Background: the tail of a spray drone holds its flight electronics on a cross beam. A cover closes it from above; this part closes it from below.

Datum: the joint with the cover, a level plane, on the middle line between two screws in the beam; mm aft and below.
- Those screws (4.2 mm tapping) go up into the beam's underside, 128 either side, 50 below. The beam is 50 square, and its underside falls 8.5° toward the rear.
- At the joint the cover is 464 wide and ends 130 aft, but 126.5 aft beyond 147 out; its rear corners are cut off from 104 aft.
- The cover has an M3 thread each side, facing outward: 229 out, 92 aft, 10 below.
- The landing legs' sockets fill 178 to 229 out on each side, from 41 ahead to 58 aft, and the legs go on down. Above the sockets lie the frame's rails, 204 to 229 out, which end 60 aft.
- The electronics' tray reaches 118 aft, 17 below.
- Rotor wash: about 30 N.
- Hosed daily; water mustn't stand. Sun, pesticide. 2,000 a year.

The beam sits well inside the tub, so the two main screws need something to pull on. Hollow posts rise from the floor to the beam's underside and are cut to its slope. The screws go up inside them and bear on 5.5 mm of plastic. Two M3 screws at the sides hold the edge to the cover. Beyond 147 mm out the cover's rear wall stands 3 mm farther in. Behind it a straight wall on the tub would leave a slit of 0.7 mm, so the tub's rear wall steps in by 3 mm there too.

The tub is 120 mm deep at its lowest, with a 2.5 mm wall and 8 mm radii on its outer edges, which stiffen it and rinse clean. The front is open toward the beam, and a large cut-out on each side clears the leg, its socket and the rail's end by 4 to 7 mm. A hole in the floor lets the wash water out. On a level floor, 320 mm wide and 66 mm long, some 3 mm of water would stay, about 60 ml, so the floor falls 2° toward the hole from all sides. The hole is 10 mm wide, because a drop plugs a 6 mm one more easily. It is the only drain: holes in the rear corners would let the hose in.

ASA stands the sun. All walls lean so that the tub drops straight out of the mould, posts included, and only the two cross holes in the sides need drilling. The edges of the leg cut-outs are some 50 mm tall at the side walls and would drag in the mould if they stood upright, so the cut-outs widen downward by 1°.

CAD program (CadQuery, mm):

```python
"""Tail tub, in the aircraft's coordinates: y runs aft, z up. The brief's datum lies at (0, 370.3, 647)."""

from math import radians, tan
import cadquery as cq

LEFT, RIGHT = 1, -1
SIDES = (LEFT, RIGHT)
DRAFT = 1  # on moulded and cast walls
WALL = 2.5
FRAME_Z = 560
BEAM = 50
BEAM_OFFSET, BEAM_RISE = 24.5, 8  # the beam's middle, from the hinge plane's origin
TUB_SCREW_X = 128
PIN_Y = 351
PIN_RISE = 73
HINGE_TILT = 8.5
TAIL_SEAM = 647
TAIL_SCREW = (462, 637)
CLEAR = {3: 3.4}
ABOVE = (True, True, False)  # a box standing on its workplane


def cone(d, start, end, at):
    """Widens by the draft on its way down from start to end."""
    height = start - end
    return cq.Workplane(
        obj=cq.Solid.makeCone(
            d / 2,
            d / 2 + height * tan(radians(DRAFT)),
            height,
            cq.Vector(*at, start),
            cq.Vector(0, 0, -1),
        )
    )


def facets(centre, profile, sides):
    """Planes of a convex body: a side profile of (y, z), and side faces through three points each, mirrored in x."""
    triples = [((0, *a), (0, *b), (1, *a)) for a, b in zip(profile, [*profile[1:], *profile[:1]])]
    triples += [[(side * x, y, z) for x, y, z in t] for t in sides for side in SIDES]
    planes = []
    for t in triples:
        a, b, c = [cq.Vector(*p) for p in t]
        normal = (b - a).cross(c - a).normalized()
        if normal.dot(a - cq.Vector(*centre)) < 0:
            normal = normal * -1
        planes.append(cq.Plane(a, b - a, normal))
    return planes


def pebble(planes, r, inset=0):
    """The convex body inside the planes with every edge rounded to r, less a wall of inset."""
    core = cq.Workplane("XY").box(2000, 2000, 2000)
    for plane in planes:
        core = core.cut(cq.Workplane(plane).workplane(offset=-r).box(5000, 5000, 5000, centered=ABOVE))
    hollow = core.solids().val().shell([], r - inset)
    skin = max(hollow.Shells(), key=lambda s: s.Area())
    return cq.Workplane(obj=cq.Solid.makeSolid(skin))


def tail_sides():
    """Side and corner faces, which cover and tub share at the seam."""
    z, lean = TAIL_SEAM - 50, 2
    return [
        ((232, 400, TAIL_SEAM), (232, 450, TAIL_SEAM), (232 - lean, 400, z)),
        ((232, 474, TAIL_SEAM), (196, 500, TAIL_SEAM), (232 - lean, 474 - lean / 2, z)),
    ]


def tail_tub_body(inset=0):
    """Its rear wall stands out in the middle, as the cover's does. The floor falls 2 degrees from all sides to a level square, which the drain takes away."""
    high = TAIL_SEAM + 30
    tub = facets(
        (0, 440, 600),
        [(330, high), (352, 590), (417, 528.1), (447, 527), (453, 527), (484, 528.1), (494, 568), (498, high)],
        [
            *tail_sides(),
            ((230, 400, 598), (230, 470, 598), (160, 450, 527)),
            ((3, 440, 527), (3, 460, 527), (163, 450, 532.6)),
        ],
    )
    middle = facets(
        (0, 480, 600),
        [(460, high - 12), (460, 548), (486, 548), (498, 584), (500.6, high - 12)],
        [((148, 500, TAIL_SEAM), (150, 490, TAIL_SEAM), (146, 500, TAIL_SEAM - 100))],
    )
    return pebble(tub, 8, inset).union(pebble(middle, 8, inset))


# the moulding, open at the seam
tub = (
    tail_tub_body()
    .cut(tail_tub_body(WALL))
    .cut(cq.Workplane("XY", origin=(0, 440, TAIL_SEAM)).box(800, 800, 100, centered=ABOVE))
)

# openings for the legs and the beam
leg_outlines = (
    cq.Sketch()
    .push([(s * 214, 374) for s in SIDES])
    .rect(80, 120)
    .reset()
    .vertices()
    .fillet(12)
)
legs = (
    cq.Workplane("XY", origin=(0, 0, TAIL_SEAM + 1))
    .placeSketch(leg_outlines)
    .extrude(-(TAIL_SEAM + 1 - 500), taper=-DRAFT)  # they widen downward, for the mould
)
beam_opening = (
    cq.Workplane("YZ")
    .polyline([(320, 700), (320, 590), (380, 590), (382, 700)])
    .close()
    .extrude(200, both=True)
)
tub = tub.cut(legs).cut(beam_opening)

# hollow posts up to the beam, for screws from below
beam_underside = cq.Location(
    (0, PIN_Y, FRAME_Z + PIN_RISE), (1, 0, 0), -HINGE_TILT
) * cq.Location((0, BEAM_OFFSET, -BEAM_RISE - BEAM / 2))
beam = cq.Workplane(cq.Plane(beam_underside)).box(400, 100, BEAM, centered=ABOVE)
post_limit = tail_tub_body(WALL / 2)
for s in SIDES:
    # 0.5 below the beam's underside
    x, y, z = (beam_underside * cq.Location((s * TUB_SCREW_X, 0, -0.5))).toTuple()[0]
    post = cone(13.6, z + 3, z - 130, (x, y)).cut(beam).intersect(post_limit)
    well = cone(9.4, z - 5, z - 130, (x, y))
    screw_hole = cq.Workplane("XY", origin=(x, y, z - 8)).circle(4.8 / 2).extrude(11)
    tub = tub.union(post).cut(well).cut(screw_hole)

# drains the wash water
tub = tub.cut(cq.Workplane("XY", origin=(0, 450, 520)).circle(10 / 2).extrude(15))

# screws through both side walls, into the cover
tub = tub.cut(
    cq.Workplane("YZ").center(*TAIL_SCREW).circle(CLEAR[3] / 2).extrude(233, both=True)
)

result = tub
```
